In a motor-driven pipette one screw moves a plastic nut that carries eight small pistons against about 5 N, at up to 15 turns a second and with 3.3 N mm at most. Take the lower face of the motor's coupling as zero and measure down the axis. The coupling has a 3.0 mm bore 7 mm deep, with an M2.5 set screw 3.5 mm inside. The nut is M3 x 0.5 and 13.5 mm long, and its lower end travels from 13.5 to 43.5 mm. Below it come a cap with a bore of at least 3.5 mm from 43.5 to 48 mm, then a block with a 2.4 mm hole that steadies the screw. The nut has to be run on from the lower end. It runs in grease in a closed handle, indoors at 15 to 35 °C, and is needed 3,000 times a year.

Stainless does not rust where the nut wipes the grease thin, and needs no plating on so fine a thread. 303 threads cleanly, so the screw is turned from bar in that grade. The M3 x 0.5 thread ends 41.5 mm below the coupling. At the nut's lowest place 11.5 mm of it is still on the thread.

Below, a 2.3 mm journal 10.5 mm long passes through the cap and runs 4 mm deep in the block's 2.4 mm hole. It is thinner than the thread's root, so the nut slips over it and starts on the thread.

Above, a 2 mm neck of the same 2.3 mm lets the threading tool run out. The stub is 2.96 mm across, 0.04 mm under the coupling's bore, and 6.5 mm long, so it does not touch bottom. A milled flat gives the set screw a face to drive on, so the torque does not rest on friction, and any burr from the screw stays below the round. Both ends are chamfered to enter their holes.

The model, in FreeCAD:

```python
"""Lead screw. z = 0 is the coupling's lower face and z points up into the coupling, so places below it are negative."""

import FreeCAD as App
import Part
from FreeCAD import Vector

SCREW_D, JOURNAL, RELIEF, THREAD_LENGTH, JOURNAL_LENGTH, STUB_LENGTH, FLAT, SHAFT_PLAY = 3, 2.3, 2, 41.5, 10.5, 6.5, 0.5, 0.04
STUB = SCREW_D - SHAFT_PLAY


def turned(*profile):
    """A round piece from its half section (diameter, z)."""
    points = [Vector(d / 2, 0, z) for d, z in profile]
    face = Part.Face(Part.makePolygon(points + points[:1]))
    return face.revolve(Vector(0, 0, 0), Vector(0, 0, 1), 360)


end = -THREAD_LENGTH - JOURNAL_LENGTH
screw = turned((0, end), (JOURNAL - 0.6, end), (JOURNAL, end + 0.3), (JOURNAL, -THREAD_LENGTH),
               (SCREW_D, (SCREW_D - JOURNAL) / 2 - THREAD_LENGTH), (SCREW_D, -RELIEF), (JOURNAL, -RELIEF),
               (JOURNAL, 0), (STUB, 0), (STUB, STUB_LENGTH - 0.3), (STUB - 0.6, STUB_LENGTH), (0, STUB_LENGTH))
flat_y = SCREW_D / 2 - FLAT
screw = screw.cut(Part.makeBox(6, 3 - flat_y, STUB_LENGTH - 1, Vector(-3, flat_y, 1)))

result = screw
Part.show(result)
```
